A robotic hand needs the front half of its palm's skin, 150 a year. Datum: x toward the thumb, y from palm to back, z up from the wrist face.

- Closes against a back cover along a seam at y = 2 (z below 12), sloping to y = 13.5 at z = 50 and upright above. The back cover's tongue is 0.8 mm thick, 1.5 mm long and 1 mm inside the skin.
- Held from the front: M2 threads at (0, -14.5, 12) and (37, -9.5, 93), and M1.6 at (-42, -16, 84.5) in a strap 1.5 mm thick, which comes from x = -28.7 and tapers from 7 to 5 mm wide.
- The thumb swings about an upright axis at x = 27.5, y = -9, from 25° inward to 65° outward of straight ahead. Stretched out it is 21.4 mm wide and spans z = 59 to 83. The carrier that swings with it starts lower, at z = 54, and there reaches 12.7 mm from the axis. The cover must come off over both.
- Bent fingers come down to z = 116 at the little finger and 122 at the others.
- Inside, the index finger's front drive module stands upright at x = 27, y = -6.75. It is 15 mm across and spans z = 82.5 to 118.5.
- Stay within x = -58 to 52 and y above -27.
- A 100 N push on the palm; people see and touch it.

This is a large, doubly curved shell, and 150 a year doesn't carry a mould of that size. I print it in PA12 and paint it. The wall is 1.8 mm.

The thumb's opening is a fan that widens outward from the swing axis. It is turned 20°, the middle of the -25° to 65° swing. At 35.5 mm high it leaves at least 4.5 mm above and below the outstretched thumb, and 1.75 mm below its carrier, so the cover slides off over both. A raised lip thickens the side wall round the opening.

At the seam the inside is cut back to a 0.8 mm outer lip, which covers the back cover's tongue with 0.2 mm of play. Two bosses, 6.6 mm across, reach in to the M2 threads, and a pocket takes the strap. Under each screw head 1.5 mm of nylon remains, and the heads are sunk. The upper rim is arched, at the front about 110 mm high at the little finger and 119 mm toward the thumb, below the bent fingers. The 100 N push still has to be tested.

The part in CadQuery (millimetres):

```python
"""Palm cover."""

import math
import cadquery as cq

HEIGHT = 230
FINGER_PITCH, INDEX_X, KNUCKLE_Y = 22, 27, 1
KNUCKLE_Z = (131.5, 135.5, 129, 123)
KNUCKLES = [(INDEX_X - k * FINGER_PITCH, KNUCKLE_Y, z) for k, z in enumerate(KNUCKLE_Z)]
THUMB_AXIS = (27.5, -9, 66)  # the opposition axis, at the height of the thumb's base pivot
PALM_ROWS = [
    (0, -35.5, 34.5, -18.5, 18.5, (13, 13, 15, 14)),
    (9, -35.5, 35, -18.5, 18.5, (13, 13, 15, 14)),
    (18, -37, 37.5, -19, 19, (14, 13.5, 15, 13)),
    (27, -40.5, 40.5, -20.5, 20.5, (14, 13.5, 15, 13)),
    (37, -45, 42.5, -21, 22, (14, 14, 14, 14)),
    (47, -48.5, 43.5, -21.5, 23, (15, 14, 12.5, 14)),
    (59, -50.5, 44.5, -22, 24, (15, 15, 11.5, 13)),
    (73, -51, 44.5, -22, 24, (15, 16, 11, 12)),
    (87, -51, 43.5, -20.5, 24, (14, 15.5, 11, 11)),
    (101, -50.5, 42, -19, 23.5, (13, 15.5, 10, 10)),
    (115, -50.5, 40.5, -18, 23, (12, 15.5, 9.5, 9)),
    (131, -50, 39.5, -17.5, 22.5, (12, 15.5, 9.5, 9)),
]
PALM_CROWN = (1.5, 1, 1.2)  # of the palm, the sides and the back
PALM_WALL = 1.8
SEAM = [(2, -5), (2, 12), (13.5, 50), (13.5, 140)]  # y, z; the covers part beside the back's corner
LAP_LENGTH, LAP_WALL = 1.5, 0.8
LIP_ROWS = [(37, -1, 28, 68), (41.5, -1.5, 25, 62), (44.2, -3, 19, 51), (46.3, -5.5, 11, 33)]  # x, y of the middle, width, height
OPENING_Z, OPENING_HEIGHT, OPENING_R, OPENING_YAW = 70, 35.5, (13, 10.5), 20  # radii below and above
OPENING_FAN = [(-4, -14, 14), (17, -35, 32.5)]  # out from the opposition axis, left edge, right edge
RIM_X = [-56, -44, -33, -22, -9, 3, 14, 26, 46]
RIM = [(-24, (110, 109.5, 109.5, 114.5, 116, 118.5, 119, 118, 118)), (28, (112.5, 115, 118.5, 122, 126.5, 129, 128.5, 124.5, 124))]  # y, heights
PALM_SCREWS = [(0, 12), (37, 93), (-42, 84.5)]  # x, z
COVER_FLOOR, COVER_BOSS = 1.5, 6.6  # under a screw's head
HEAD_HOLE, COVER_HOLE, EAR_HOLE = 4.6, 2.6, 2  # for the head and the shank of an M2 screw, and for an M1.6 screw
PRINT_PLAY = 0.2
TURNING_PLAY = 0.3
MODULE_D = 15
GEARBOX_LENGTH, FLAT_MOTOR_LENGTH, DRIVER_LENGTH = 17, 12, 7
THUMB_MODULE_LENGTH = GEARBOX_LENGTH + FLAT_MOTOR_LENGTH
MODULE_LENGTH = THUMB_MODULE_LENGTH + DRIVER_LENGTH
APEX = 13  # from a module's flange to the apex of its gear pair
MODULE_Y = 7.75  # each module under a finger, from the base pivot
STANDOFFS = [*PALM_SCREWS[:2], (-28.7, PALM_SCREWS[2][1])]  # the third stands between two fingers' modules, and a strap reaches from it to the cover's screw
STANDOFF_END = (-14.5, -9.5, -14.5)
STRAP_THICK, STRAP_ENDS, STRAP_REACH = 1.5, (3.5, 2.5), STANDOFFS[2][0] - PALM_SCREWS[2][0]
Y = cq.Vector(0, 1, 0)
Z = cq.Vector(0, 0, 1)


def polar(radius, angle, centre=(0, 0)):
    return (centre[0] + radius * math.cos(math.radians(angle)), centre[1] + radius * math.sin(math.radians(angle)))


def bore(at, way, d, depth):
    """A hole as a solid."""
    return cq.Solid.makeCylinder(d / 2, depth, cq.Vector(at), way)


def rounded(wire, corners, radii):
    """The wire with a radius at each of its corners."""
    face = cq.Face.makeFromWires(wire)
    for corner, radius in zip(corners, radii):
        nearest = min(face.Vertices(), key=lambda v: (v.Center() - corner).Length)
        face = face.fillet2D(radius, [nearest])
    return face.outerWire()


def palm_section(z, x0, x1, y0, y1, radii, inset=0.0):
    """Four crowned sides and four round corners, set in by inset."""
    x0, x1, y0, y1 = x0 + inset, x1 - inset, y0 + inset, y1 - inset
    front, side, back = PALM_CROWN
    corners = [
        cq.Vector(x0 + side, y0 + front, z),
        cq.Vector(x1 - side, y0 + front, z),
        cq.Vector(x1 - side, y1 - back, z),
        cq.Vector(x0 + side, y1 - back, z),
    ]
    crowns = [
        cq.Vector((x0 + x1) / 2, y0, z),
        cq.Vector(x1, (y0 + y1) / 2, z),
        cq.Vector((x0 + x1) / 2, y1, z),
        cq.Vector(x0, (y0 + y1) / 2, z),
    ]
    sides = [cq.Edge.makeThreePointArc(corners[k], crowns[k], corners[(k + 1) % 4]) for k in range(4)]
    return rounded(cq.Wire.assembleEdges(sides), corners, [radius - inset for radius in radii])


def palm_body(inset=0.0):
    past = [-inset / 2] + [0] * (len(PALM_ROWS) - 2) + [inset / 2]
    wires = [palm_section(z + more, *sizes, inset) for (z, *sizes), more in zip(PALM_ROWS, past)]
    return cq.Workplane(obj=cq.Solid.makeLoft(wires))


def thumb_lip():
    """The swelling of the side wall round the thumb's opening."""
    wires = [
        cq.Workplane("YZ", origin=(x, y, OPENING_Z)).ellipse(width / 2, height / 2, rotation_angle=180).val()
        for x, y, width, height in LIP_ROWS
    ]
    return cq.Workplane(obj=cq.Solid.makeLoft(wires))


def thumb_opening():
    """A fan that widens from the opposition axis outward."""
    half, (below, above) = OPENING_HEIGHT / 2, OPENING_R
    plane = cq.Plane(
        origin=(*THUMB_AXIS[:2], OPENING_Z),
        xDir=(*polar(1, OPENING_YAW), 0),
        normal=(*polar(1, OPENING_YAW - 90), 0),
    )
    wires = []
    for out, left, right in OPENING_FAN:
        corners = [cq.Vector(u, v, out) for u, v in [(left, -half), (right, -half), (right, half), (left, half)]]
        wire = rounded(cq.Wire.makePolygon(corners, close=True), corners, (below, below, above, above))
        wires.append(wire.moved(plane.location))
    return cq.Workplane(obj=cq.Solid.makeLoft(wires, True))


def above_rim():
    """All that lies above the arched knuckle edge."""
    wires = []
    for y, heights in RIM:
        line = [cq.Vector(x, y, z) for x, z in zip(RIM_X, heights)]
        corners = [line[-1], cq.Vector(RIM_X[-1], y, HEIGHT), cq.Vector(RIM_X[0], y, HEIGHT), line[0]]
        edges = [cq.Edge.makeSpline(line, parameters=RIM_X)]
        edges += [cq.Edge.makeLine(a, b) for a, b in zip(corners, corners[1:])]
        wires.append(cq.Wire.assembleEdges(edges))
    return cq.Workplane(obj=cq.Solid.makeLoft(wires, True))


def past_seam(shift, to):
    """The room from the seam, moved by shift, to the plane y = to."""
    points = [(y + shift, z) for y, z in SEAM] + [(to, SEAM[-1][1]), (to, SEAM[0][1])]
    return cq.Workplane("YZ").polyline(points).close().extrude(HEIGHT / 2, both=True)


def strap_corners(play=0.0):
    """Start, middle and end of the arc at each end of the strap; the standoff's end lies at the origin."""
    wide, narrow = (radius + play for radius in STRAP_ENDS)
    flank = 90 + math.degrees(math.asin((wide - narrow) / STRAP_REACH))
    return [polar(wide, a) for a in (-flank, 0, flank)], [polar(narrow, a, (-STRAP_REACH, 0)) for a in (flank, 180, -flank)]


def strap_outline(play=0.0):
    root, end = strap_corners(play)
    return (
        cq.Workplane("XZ", origin=on_strap)
        .moveTo(*root[0])
        .threePointArc(root[1], root[2])
        .lineTo(*end[0])
        .threePointArc(end[1], end[2])
        .close()
    )


seats = [(x, y, z) for (x, z), y in zip(PALM_SCREWS[:2], STANDOFF_END)]
on_strap = (STANDOFFS[2][0], STANDOFF_END[2] - STRAP_THICK, STANDOFFS[2][1])
strap_seat = cq.Vector(on_strap) - cq.Vector(STRAP_REACH, 0, 0)

room = palm_body(PALM_WALL)
for at in seats:
    room = room.cut(bore(at, -Y, COVER_BOSS, 20))
room = room.cut(strap_outline(PALM_WALL / 2).extrude(10))

cover = (
    palm_body()
    .union(thumb_lip())
    .cut(past_seam(0, 40))
    .cut(thumb_opening())
    .cut(above_rim())
    .cut(palm_body(PALM_WALL - LAP_WALL - PRINT_PLAY).intersect(past_seam(-LAP_LENGTH - PRINT_PLAY, 40)))
    .cut(room)
)
for at in seats:
    cover = cover.cut(bore(at, -Y, COVER_HOLE, COVER_FLOOR))
    cover = cover.cut(bore(cq.Vector(at) - Y * COVER_FLOOR, -Y, HEAD_HOLE, 20))
cover = (
    cover.cut(strap_outline(PRINT_PLAY).extrude(-2 * STRAP_THICK))
    .cut(bore(strap_seat, -Y, EAR_HOLE + PRINT_PLAY, COVER_FLOOR))
    .cut(bore(strap_seat - Y * COVER_FLOOR, -Y, HEAD_HOLE, 20))
    .cut(bore(cq.Vector(KNUCKLES[0]) - Y * MODULE_Y, -Z, MODULE_D + 2 * TURNING_PLAY, APEX + MODULE_LENGTH))  # a boss gives way to the index finger's front module
)

result = cover
```
